The crank turns a toy robot's axle into a leg's step, with a throw of 3.7 mm. There are two per robot, one at each axle end, 6,000 a year. They must be the same part, yet stand half a turn apart.

Zero is the axle's end face, outward positive. The axle is 2 mm thick with a flat 0.7 mm from its centre, 5.8 mm long; both ends' flats lie on one side. A fixed plate lies at -6 mm, and the cranks must hold the axle's total end play to about 1 mm. A moving link's outer face is at -0.5 mm and sweeps in to 4.6 mm from the axle's centre. The leg's inner face is at 2.15 mm; it is 2.0 to 2.2 mm thick with a 4.1 mm hole. An M2 screw with a 3.4 mm head enters from inboard and holds a collar outside the leg.

Stall torque is 7.5 mN m. A child pushes the crank on without tools. Outdoors, no lubrication.

An offset pin, a hub and a flatted bore in one small piece suit moulding: one tool makes both cranks, and acetal runs dry against the leg.

The bore's flat is square to the throw. Turned to face the other end of the axle, the same crank therefore points the opposite way.

The disc starts at 0.5 mm, leaving 1 mm to the link. The hub reaches in to -5.5 mm, 0.5 mm from the fixed plate on each side. It is 3.9 mm thick, which just clears the screw's head at the throw. The leg's boss is 3.8 mm across and 2.5 mm long, so 2.2 mm sheet still turns freely under the collar. The screw forms its thread in a 1.7 mm hole.

Most of the bore slips on at 2.15 mm. Only the last 2 mm has crush ribs at 1.9 mm, an estimated 50 N push. The stall torque puts 7.5 / 3.7 = 2 N on the pin.

The model, in CadQuery:

```python
"""Crank. A disc on z = 0 with its hub below, and the boss that carries the leg above, toward +x. The bore's flat lies toward +y. z = 0 lies 0.5 mm outward of the axle's end face, and +z points outward."""

from math import radians, tan
import cadquery as cq

M2_PILOT = 1.7  # the M2 screw forms its own thread
DRAFT = 1
LEAD_IN = 0.3
HUB_FILLET = 0.5
AXLE_D, AXLE_L = 2, 50
AXLE_FLAT = 0.3
THROW = 3.7
CRANK_X = 25.5  # inner face of the disc, from the axle's middle
CRANK_D, CRANK_T = 11.4, 1.5
CRANK_HUB_D, CRANK_HUB_L = 3.9, 6
CRANK_BOSS_D, CRANK_BOSS_L = 3.8, 2.5
CRANK_BORE = 2.15  # slips onto the axle and its flat before the press begins
RIBBED_BORE, RIB_L, FLUTES, FLUTE_D, FLUTE_DEPTH = 1.9, 2, 6, 0.9, 0.12  # crush ribs at the bore's floor take about 50 N to press
THIN_HEAD_D = 3.4

slope = tan(radians(DRAFT))
floor = AXLE_L / 2 - CRANK_X  # the axle's end stops on it
flat = AXLE_D / 2 - AXLE_FLAT

crank = (
    cq.Workplane("XZ")
    .polyline([
        (0, -CRANK_HUB_L),
        (CRANK_HUB_D / 2 - CRANK_HUB_L * slope / 1.5, -CRANK_HUB_L),
        (CRANK_HUB_D / 2, 0),
        (CRANK_D / 2, 0),
        (CRANK_D / 2 - CRANK_T * slope, CRANK_T),
        (0, CRANK_T),
    ])
    .close()
    .revolve(360, (0, 0), (0, 1))
    .edges("%CIRCLE")
    .edges(cq.selectors.RadiusNthSelector(1))
    .fillet(HUB_FILLET)
)

# the screw's head seats flat
head = cq.Workplane("XY").center(THROW, 0).circle(THIN_HEAD_D / 2 + 0.02).extrude(-CRANK_HUB_L)
boss = cq.Solid.makeCone(
    CRANK_BOSS_D / 2,
    CRANK_BOSS_D / 2 - CRANK_BOSS_L * slope / 1.5,
    CRANK_BOSS_L,
    cq.Vector(THROW, 0, CRANK_T),
)
crank = (
    crank.cut(head)
    .union(cq.Workplane(obj=boss))
    .edges(">Z")
    .chamfer(LEAD_IN)
    .faces(">Z")
    .workplane(origin=(THROW, 0, 0))
    .hole(M2_PILOT)
)

ribbed = (
    cq.Sketch()
    .circle(RIBBED_BORE / 2)
    .parray((RIBBED_BORE - FLUTE_D) / 2 + FLUTE_DEPTH, 0, 360, FLUTES)
    .circle(FLUTE_D / 2)  # flutes leave narrow ribs standing on the shaft
    .reset()
    .push([(0, flat + AXLE_D / 2)])
    .rect(AXLE_D, AXLE_D, mode="s")
    .reset()
    .clean()
)
bore = (
    cq.Sketch()
    .circle(CRANK_BORE / 2)
    .push([(0, flat + (CRANK_BORE - AXLE_D) / 2 + AXLE_D / 2)])
    .rect(AXLE_D, AXLE_D, mode="s")
    .reset()
)
entry = cq.Solid.makeCone(
    AXLE_D / 2 + LEAD_IN,
    AXLE_D / 2 - 1.5 * LEAD_IN,
    2.5 * LEAD_IN,
    cq.Vector(0, 0, -CRANK_HUB_L),
)

result = (
    crank.cut(cq.Workplane("XY", origin=(0, 0, floor)).placeSketch(ribbed).extrude(-RIB_L))
    .cut(cq.Workplane("XY", origin=(0, 0, floor - RIB_L)).placeSketch(bore).extrude(-CRANK_HUB_L))
    .cut(cq.Workplane(obj=entry))
)
```
